Under each rotor of a toy quadcopter is a gear room that is open at the bottom. Close it, and carry the landing foot.

Measure from the rotor axis at the floor, x outward. The room's rim is at z = 7, with a 1.1 mm wall; its outside is an arc of 11.5 mm radius round the axis and one of 7.3 round x = -9.9, joined by tangents. Two bosses for 1.4 x 6 screws end at the rim, at (-9.6, ±6.2). Gears turn above z = 6.5. The bought rubber foot has a 3 mm neck, 2.1 mm long, between a 5.4 mm shoulder at z = 3.1 and a barb that rises to z = 6.1.

One foot may take 20 N upward in a hard landing. Grass and grit get in and must find a way out. Quantity: 400,000 a year.

The load comes in at the middle and leaves at the rim, so I make a shallow ABS tray whose wall stands directly under the room's wall. Moulding gives the outline, seats and holes in one step without slides.

The floor is 1 mm thick, from z = 4.2 to 5.2, clear of the gears. Round the foot's hole a cone thickens it down to z = 3.1. That gives the 2.1 mm that the neck grips and a broad face for the shoulder to push on.

Four tabs, 4 mm wide, stand 0.9 mm above the rim and centre the cover inside the room with 0.15 mm of play a side, which brings its holes over the bosses. The screws have only 0.1 mm a side in their 1.6 mm holes, so they set its final place. The screw heads sit in recesses at z = 5.5, above the underside, with 1.5 mm of plastic over them. Four holes, 3.2 mm across, let grit fall out. There is a notch in the lower edge at each end.

The part in FreeCAD (millimetres):

```python
"""Gear cover."""

import math
import FreeCAD as App
import Part
from FreeCAD import Vector

BOSS_DRAFT = 0.6
SHUT_OFF = 4
WALL, THIN_WALL = 1.1, 1.0
CLEAR_D = 1.6
HEAD_ROOM_D = 3.3
WELL_D = 5.4
MODULE = 0.3
PINION_TEETH = 12
GEAR_TEETH = 54
MOTOR_X = -MODULE * (PINION_TEETH + GEAR_TEETH) / 2
CASE_R = 11.5
CASE_NOSE_R = 7.3
CASE_Z = 7
COVER_Z, COVER_SEAT_Z, COVER_SCREWS = 4.2, 5.5, [(-9.6, 6.2), (-9.6, -6.2)]
COVER_NOTCH_WIDTH, COVER_NOTCH_TOP, COVER_NOTCH_DEPTH = 3, 5.8, 1
COVER_TAB_WIDTH, COVER_TAB_HIGH, COVER_TAB_PLAY = 4, 0.9, 0.15
FOOT_D, FOOT_HIGH, FOOT_STEM_D = 5.4, 3.1, 3


def pin(x, y, z0, z1, d, draft=BOSS_DRAFT):
    """A round post that is d across at z0 and narrows toward z1 (widens with a negative draft)."""
    high = abs(z1 - z0)
    return Part.makeCone(d / 2, d / 2 - high * math.tan(math.radians(draft)), high,
                         Vector(x, y, z0), Vector(0, 0, z1 - z0))


def rib(x, y, z0, z1, length, width, draft=BOSS_DRAFT):
    """A block that is length by width at z0 and narrows toward z1 (widens with a negative draft)."""
    less = 2 * abs(z1 - z0) * math.tan(math.radians(draft))
    rims = []
    for z, k in ((z0, 0), (z1, less)):
        dx, dy = (length - k) / 2, (width - k) / 2
        corners = [(-dx, -dy), (dx, -dy), (dx, dy), (-dx, dy), (-dx, -dy)]
        rims.append(Part.makePolygon([Vector(x + i, y + j, z) for i, j in corners]))
    return Part.makeLoft(rims, True, True)


def case_outline(inset=0, z=0):
    """The gear case in plan: round the main gear, drawn out round the pinion."""
    slant = math.acos((CASE_R - CASE_NOSE_R) / MOTOR_X)
    big, small = CASE_R - inset, CASE_NOSE_R - inset
    a = [Vector(big * math.cos(slant), s * big * math.sin(slant), z) for s in (1, -1)]
    b = [Vector(MOTOR_X + small * math.cos(slant), s * small * math.sin(slant), z) for s in (1, -1)]
    return Part.Wire([
        Part.Arc(a[0], Vector(big, 0, z), a[1]).toShape(),
        Part.LineSegment(a[1], b[1]).toShape(),
        Part.Arc(b[1], Vector(MOTOR_X - small, 0, z), b[0]).toShape(),
        Part.LineSegment(b[0], a[0]).toShape(),
    ])


def case_block(inset, z0, z1, draft):
    """The gear case's outline, smaller by inset at z0 and narrowing toward z1."""
    less = abs(z1 - z0) * math.tan(math.radians(draft))
    return Part.makeLoft([case_outline(inset, z0), case_outline(inset + less, z1)], True, True)


def cover_notches():
    """A notch in the gear cover's lower edge at each end."""
    return [rib(x, 0, COVER_NOTCH_TOP, FOOT_HIGH, 2 * COVER_NOTCH_DEPTH, COVER_NOTCH_WIDTH, -SHUT_OFF)
            for x in (CASE_R, MOTOR_X - CASE_NOSE_R)]


def slot(start, end, d, high):
    """An upright block with round ends, d wide, from start to end."""
    along = (end - start).normalize() * (d / 2)
    side = Vector(-along.y, along.x, 0)
    rim = Part.Wire([
        Part.LineSegment(start - side, end - side).toShape(),
        Part.Arc(end - side, end + along, end + side).toShape(),
        Part.LineSegment(end + side, start + side).toShape(),
        Part.Arc(start + side, start - along, start - side).toShape(),
    ])
    return Part.Face(rim).extrude(Vector(0, 0, high))


floor = COVER_Z + THIN_WALL
room = case_block(WALL, CASE_Z, floor, 6)
room = room.cut([pin(x, y, CASE_Z, COVER_Z, WELL_D - 0.3, -BOSS_DRAFT) for x, y in COVER_SCREWS])

cover = case_block(0, CASE_Z, COVER_Z, 6)
cover = cover.makeChamfer(0.8, [e for e in cover.Edges if e.CenterOfMass.z < COVER_Z + 0.01])
cover = cover.fuse(pin(0, 0, COVER_Z, FOOT_HIGH, FOOT_D + 2.6, 40)).removeSplitter()
cover = cover.cut(room)

# four tabs centre it in the case; up to the rim they are one with the wall
cross = Part.makeBox(4 * CASE_R, COVER_TAB_WIDTH, 2 * CASE_Z, Vector(-2 * CASE_R, -COVER_TAB_WIDTH / 2, 0)).fuse(
    Part.makeBox(COVER_TAB_WIDTH, 4 * CASE_R, 2 * CASE_Z, Vector(-COVER_TAB_WIDTH / 2, -2 * CASE_R, 0)))
for inset, top in ((WALL / 2, CASE_Z), (WALL + COVER_TAB_PLAY, CASE_Z + COVER_TAB_HIGH)):
    up = Vector(0, 0, top - floor)
    outer = Part.Face(case_outline(inset, floor)).extrude(up)
    inner = Part.Face(case_outline(WALL + COVER_TAB_PLAY + THIN_WALL, floor)).extrude(up)
    cover = cover.fuse(outer.cut(inner).common(cross)).removeSplitter()
cover = cover.cut(cover_notches())

# screw seats, the foot's socket, and holes that let grit out
cover = cover.cut([slot(Vector(x, y, 0), Vector(x - 2, y + math.copysign(4, y), 0), HEAD_ROOM_D, COVER_SEAT_Z)
                   for x, y in COVER_SCREWS])
holes = [Part.makeCylinder(CLEAR_D / 2, CASE_Z, Vector(x, y, 0)) for x, y in COVER_SCREWS]
holes.append(Part.makeCylinder(FOOT_STEM_D / 2, CASE_Z))
for angle in (-108, -36, 36, 108):
    a = math.radians(angle)
    holes.append(Part.makeCylinder(1.6, CASE_Z, Vector(6.8 * math.cos(a), 6.8 * math.sin(a), 0)))
cover = cover.cut(holes)

result = cover.removeSplitter()
Part.show(result)
```
